A breaker truck's crossbeam is latched to the rails by a sliding bolt at each end. This pawl keeps a bolt out unless the truck's chassis stands against the beam.

The beam is a channel, open rearward, 32 mm high inside with 3 mm radii. The pawl turns on an upright 5 mm pin and lies on the lower flange. From the pin, the web is 24 mm forward and the beam's rear edge 9 mm back, where the chassis arrives. The 16 mm bolt lies at mid-height, 9 mm forward; its end is 43 mm outward and moves 18 mm inward.

A spring, 7 mm across and 28 mm long as fitted, pushes rearward from the web, 19 mm inward. An emergency key passes from 33 mm inward on. Allow 250 N on the bolt. The two ends are mirror images. Damp air; 1200 a year.

The chassis has to push one end and so swing the other out of the bolt's way. That is a two-armed lever, laser cut from 12 mm mild steel, drilled, tumbled and zinc plated. Lying on the flange, it laps the round bolt by 4 mm in height, where 8 mm plate would only reach its underside.

The nose reaches 42.3 mm, 0.7 mm short of the bolt's end. It meets the bolt forward of the pin, so a pull on the bolt presses the pawl's heel harder against the web and can't open it.

The tail stands 5 mm out of the beam. The chassis presses it flush, which turns the pawl by about 14° and lifts the nose clear behind the bolt.

An 8 mm pocket, 4 mm deep, holds the spring. The heel is chamfered by 3 mm on both sides to clear the beam's bend. Turned over, the same part fits the other end.

The model, in FreeCAD:

```python
"""Latch pawl. Its nose stands inward of the latch bolt's end. Only when it stands against the beam does the chassis press the pawl's tail, and free the bolt.

The origin lies on the pin's axis, at half the pawl's thickness; x looks outward, y rearward.
"""

from math import cos, radians, sin, tan

import FreeCAD as App
import Part
from FreeCAD import Vector

BOTH = (-1, 1)
CROSS_PIN = 5
PLAY = 0.2  # of the pin in its hole, on the diameter
T3 = 3
PAWL_T = 12
BEAM_D = 36
LATCH_X = (208, 340)
LATCH_PAWL_PIVOT = (165, 9)
PAWL_SPRING_SEAT = (-19, 4)
PAWL_SPRING = (0.8, 7, 12, 36)


def radial(centre, radius, angle):
    return (centre[0] + radius * cos(radians(angle)), centre[1] + radius * sin(radians(angle)))


def outline(*points):
    """A polygon; a third number rounds that corner."""
    corners = [Vector(p[0], p[1], 0) for p in points]
    edges, ends = [], []
    for i, p in enumerate(points):
        corner = corners[i]
        if len(p) > 2:
            before = (corners[i - 1] - corner).normalize()
            after = (corners[(i + 1) % len(corners)] - corner).normalize()
            half = before.getAngle(after) / 2
            start = corner + before * (p[2] / tan(half))
            end = corner + after * (p[2] / tan(half))
            middle = corner + (before + after).normalize() * (p[2] / sin(half) - p[2])
            arc = Part.Arc(start, middle, end).toShape()
        else:
            start, end, arc = corner, corner, None
        ends.append((start, end, arc))
    for i, (start, end, arc) in enumerate(ends):
        if arc:
            edges.append(arc)
        edges.append(Part.LineSegment(end, ends[(i + 1) % len(ends)][0]).toShape())
    return Part.Face(Part.Wire(edges))


PAWL_WEB = T3 - BEAM_D / 2 - LATCH_PAWL_PIVOT[1]  # the crossbeam's web, from a pawl's pin


def latch_pawl_blank():
    reach, x = LATCH_X[0] - LATCH_PAWL_PIVOT[0] - 0.5, PAWL_SPRING_SEAT[0]
    nose = [(22, -6.5), *[(*radial((0, 0), reach, angle), 1) for angle in (-14, -3)], (0, 7, 5)]
    tail = [(-6, 7, 4), (x + 1, 14, 4), (x - 6, 14, 4), (x - 6, 0, 1), (-12, 0, 1), (-8, -7, 3)]
    heel = [(0, -7, 2), (2, PAWL_WEB, 1), (14, PAWL_WEB, 1), (14, -6.5, 2)]
    face = outline(*nose, *tail, *heel)
    return face.translated(Vector(0, 0, -PAWL_T / 2)).extrude(Vector(0, 0, PAWL_T))


pawl, (x, floor) = latch_pawl_blank(), PAWL_SPRING_SEAT
for s in BOTH:  # the heel is chamfered to clear the crossbeam's bend
    corner = Vector(0, PAWL_WEB, s * PAWL_T / 2)
    triangle = Part.makePolygon([corner, corner + Vector(0, T3, 0), corner - Vector(0, 0, s * T3), corner])
    pawl = pawl.cut(Part.Face(triangle).extrude(Vector(LATCH_X[0], 0, 0)))
pawl = pawl.cut(Part.makeCylinder((CROSS_PIN + PLAY) / 2, PAWL_T + 2, Vector(0, 0, -PAWL_T / 2 - 1)))
pawl = pawl.cut(Part.makeCylinder((PAWL_SPRING[1] + 1) / 2, floor, Vector(x, 0, 0), Vector(0, 1, 0)))

result = pawl
Part.show(result)
```
